- The moving rod of an electric linear actuator, between the nut's carrier and the front eye. Stroke 350 mm.
- Load: 6,100 N push and pull in a jam; 20,000 cycles.
- Datum: the carrier's shoulder, where the rod begins.
- Carrier: an M25x1 spigot, 14 mm long, threaded from 2 mm.
- Inside: a 23.2 mm guide on the screw's tip runs between 18.7 and 374.3 mm.
- Outside: a guide bush, O-ring and wiper for a 1 1/8 in rod run between 8 and 380.5 mm.
- Front eye: its shoulder lies at 405.5 mm. A 23.54 mm spigot reaches 20 mm back into the rod, with an O-ring. It has a round groove 0.9 mm deep at 401 mm, and four 2.5 mm dimples at 394.5 mm.
- The eye is fitted last, turned to match the rear eye.
- Exposed to mud, grit and pressure washing; 20,000 a year.

Scratches or rust on the rod would soon ruin its seal, and a coating can chip. I therefore use 304 stainless tube, polished, 28.6 mm outside to suit the inch wiper. The 2.5 mm wall leaves a 23.6 mm bore for the guide on the screw's tip.

The rear end is threaded inside, so the outside stays smooth. In push, its end face bears on the carrier's shoulder; in pull, the M25x1 thread carries. The weakest section between the end faces is the thread relief, 25.2 mm inside: 6,100 / 144 = 42 MPa. The relief ends at 17 mm, before the screw's guide gets there.

At the front, the wall is rolled 0.9 mm into the eye's groove to carry the pull, and staked into the four dimples against turning. This lets the eye be set at the right angle first, which a thread would not. The stakes lie 13 mm beyond the wiper's lip when the rod is in, so they never touch it. The bore's mouth opens at 20° to lead the eye's O-ring in. The outside has such a lead too, 1.5 mm long. The rod's own O-ring, 28 x 2.5 in a 32.8 mm groove, goes on over this end and is 27.8 mm inside. A 0.3 mm broken edge would start at 28.0 mm and could nick it; the lead starts at 27.5 mm. Between the two leads, a face 1.4 mm wide is left to take the push from the eye: 6,100 / 115 = 53 MPa.

The part in FreeCAD (millimetres):

```python
"""Push tube. Its front end is rolled into the groove of the eye, and staked into its dimples."""

import math
import FreeCAD as App
import Part
from FreeCAD import Vector

EDGE, LEAD_IN = 0.3, 20  # broken edges of turned pieces, and the angle of a mouth or end that an O-ring passes
SHOULDER_Z = 29
STOP_WASHER_T = 1.5
NUT_Z = SHOULDER_Z + STOP_WASHER_T
NUT_BODY = 30
CARRIER_Z = NUT_Z + NUT_BODY
CARRIER_BODY = 22
CARRIER_L = 36
ROD_THREAD = 25
ROD_D, ROD_BORE, ROD_Z, ROD_END_Z = 28.6, 23.6, CARRIER_Z + CARRIER_BODY, 488
ROD_L, ROD_THREAD_L = ROD_END_Z - ROD_Z, CARRIER_L - CARRIER_BODY + 1
MOUTH_L = 1.5
LEAD_L = 1.5  # outside the front end, for the rod's own O-ring
ROD_RELIEF = (ROD_THREAD + 0.2, ROD_THREAD_L, ROD_THREAD_L + 2)
BEAD_AT, BEAD_R, BEAD_DEPTH, STAKE_AT, STAKE_D = -4.5, 2.5, 0.9, -11, 1.8
DIMPLE_D = 2.5
UP = Vector(0, 0, 1)


def half_section():
    """What is revolved about z."""
    relief_d, relief_start, relief_end = ROD_RELIEF
    points = [
        # outside
        (ROD_D / 2 - EDGE, 0),
        (ROD_D / 2, EDGE),
        (ROD_D / 2, ROD_L - LEAD_L),
        (ROD_D / 2 - LEAD_L * math.tan(math.radians(LEAD_IN)), ROD_L),
        # bore, from the mouth down to the thread
        (ROD_BORE / 2 + MOUTH_L * math.tan(math.radians(LEAD_IN)), ROD_L),
        (ROD_BORE / 2, ROD_L - MOUTH_L),
        (ROD_BORE / 2, relief_end),
        (relief_d / 2, relief_end),
        (relief_d / 2, relief_start),
        (ROD_THREAD / 2, relief_start),
        (ROD_THREAD / 2, EDGE),
        (ROD_THREAD / 2 + EDGE, 0),
    ]
    points.append(points[0])
    return Part.Face(Part.makePolygon([Vector(r, 0, z) for r, z in points]))


rolled = True

part = half_section().revolve(Vector(0, 0, 0), UP, 360)
if rolled:
    bead_r, bead_z = ROD_BORE / 2 + BEAD_R - BEAD_DEPTH, ROD_L + BEAD_AT
    low = Vector(bead_r, 0, bead_z - BEAD_R)
    crest = Vector(bead_r - BEAD_R, 0, bead_z)
    high = Vector(bead_r, 0, bead_z + BEAD_R)
    half_disc = Part.Face(Part.Wire([
        Part.Arc(low, crest, high).toShape(),
        Part.LineSegment(high, low).toShape(),
    ]))
    part = part.fuse(half_disc.revolve(Vector(0, 0, 0), UP, 360)).removeSplitter()
    part = part.cut(Part.makeTorus(ROD_D / 2 + 2 - BEAD_DEPTH, 2, Vector(0, 0, bead_z)))

    dimples, stakes = [], []
    for turn in range(0, 360, 90):
        out = App.Rotation(UP, turn).multVec(Vector(1, 0, 0))
        stake_z = Vector(0, 0, ROD_L + STAKE_AT)
        dimples.append(Part.makeCone(DIMPLE_D / 2 + 0.05, DIMPLE_D / 2 - 0.2, 0.6,
                                     stake_z + out * (ROD_BORE / 2 + 0.1), out * -1))
        # the 45 degree cone starts 1 mm outside the tube
        stakes.append(Part.makeCone(STAKE_D / 2 + 1, 0.2, 0.7 + 1,
                                    stake_z + out * (ROD_D / 2 + 1), out * -1))
    part = part.multiFuse(dimples).removeSplitter()
    part = part.cut(stakes)

result = part
Part.show(result)
```
